- The turning half of a micro helicopter's swashplate. It tilts on the shaft and passes the tilt to the blades.
- Datum: the tilt centre, on the axis of a 3 mm shaft.
- Pivot: a spherical bearing with a race of 6 mm outside and 2 mm width, centred on the datum and put in from above.
- Below hangs a ball bearing of 6 x 10 x 2.5 mm, whose outer ring carries the part that does not turn. Lugs on that part stand 0.3 mm above the bearing's top.
- Four ball studs, 90° apart: ball centres 6.6 mm from the axis at the datum's height, seats 1.6 mm further in, M1.6 thread 1.95 mm long.
- The eyes on the balls are 4.2 mm across, and circle above the lugs.
- Tilt: 13° in use, and free of the shaft to 15°.
- Under 1 N at each ball; 20,000 a year.

Two bearings must share one axis, so the part is turned, with both seats cut in one holding. Aluminium 6061 keeps it light and takes the small threads.

A flange 10.5 mm across and 3 mm high holds the pivot race in a 5.98 mm press seat. Four milled flats, 5 mm from the axis, seat the studs. The wall behind each is 2.01 mm, just longer than the thread, so a stud never presses on the race.

The lower bearing sits against a shoulder 2.8 mm below the centre. The eyes reach down 2.1 mm and the lugs up to 2.5 mm below it, which leaves 0.4 mm between them.

The sleeve for that bearing is 5.97 mm across, which leaves room for retaining compound. Its bore is 5.3 mm and flares to 5.5 mm at the mouth. At 15° the shaft's edge stands 2.73 mm off the axis there, so a straight bore would touch.

CAD program (FreeCAD, mm):

```python
"""Inner ring."""

import FreeCAD as App
import Part
from FreeCAD import Vector

INNER_R = 6.6
BOLT_D = 1.6
RING_PRESS = 0.02
STUD_REACH = 1.6
PIVOT_BEARING, SWASH_BEARING, SWASH_SHOULDER = (3, 6, 2), (6, 10, 2.5), -2.8  # the shoulder keeps the outer ring's lugs below the links' eyes, which circle over them
PIVOT_SEAT, SLEEVE_D = PIVOT_BEARING[1] - RING_PRESS, SWASH_BEARING[0] - 0.03  # the sleeve leaves room for retaining compound
FLANGE_D = 10.5
FLANGE_TOP = 1.5
SHOULDER_D = 7
SLEEVE_BORE = 5.3
SLEEVE_END = -4.4
SLEEVE_MOUTH, SLEEVE_FLARE = 5.5, 0.4  # the sleeve's bore opens at its end, and clears the shaft to 15 degrees of tilt


r, seat, sleeve, flat = FLANGE_D / 2, PIVOT_SEAT / 2, SLEEVE_D / 2, INNER_R - STUD_REACH
corners = [(SLEEVE_MOUTH / 2, SLEEVE_END), (sleeve - 0.1, SLEEVE_END), (sleeve, SLEEVE_END + 0.1), (sleeve, SWASH_SHOULDER),
           (SHOULDER_D / 2, SWASH_SHOULDER), (SHOULDER_D / 2, -FLANGE_TOP), (r, -FLANGE_TOP), (r, FLANGE_TOP - 0.3), (r - 0.3, FLANGE_TOP),
           (seat + 0.3, FLANGE_TOP), (seat, FLANGE_TOP - 0.3), (seat, -PIVOT_BEARING[2] / 2), (SLEEVE_BORE / 2, -PIVOT_BEARING[2] / 2),
           (SLEEVE_BORE / 2, SLEEVE_END + SLEEVE_FLARE)]
profile = Part.Face(Part.makePolygon([Vector(x, 0, z) for x, z in corners + corners[:1]]))
ring = profile.revolve(Vector(0, 0, 0), Vector(0, 0, 1), 360)
ring = ring.common(Part.makeBox(2 * flat, 2 * flat, 10, Vector(-flat, -flat, -5)))
for axis in (Vector(1, 0, 0), Vector(0, 1, 0)):  # M1.6
    ring = ring.cut(Part.makeCylinder(BOLT_D / 2, 2 * r, axis * -r, axis))

result = ring.removeSplitter()
Part.show(result)
```
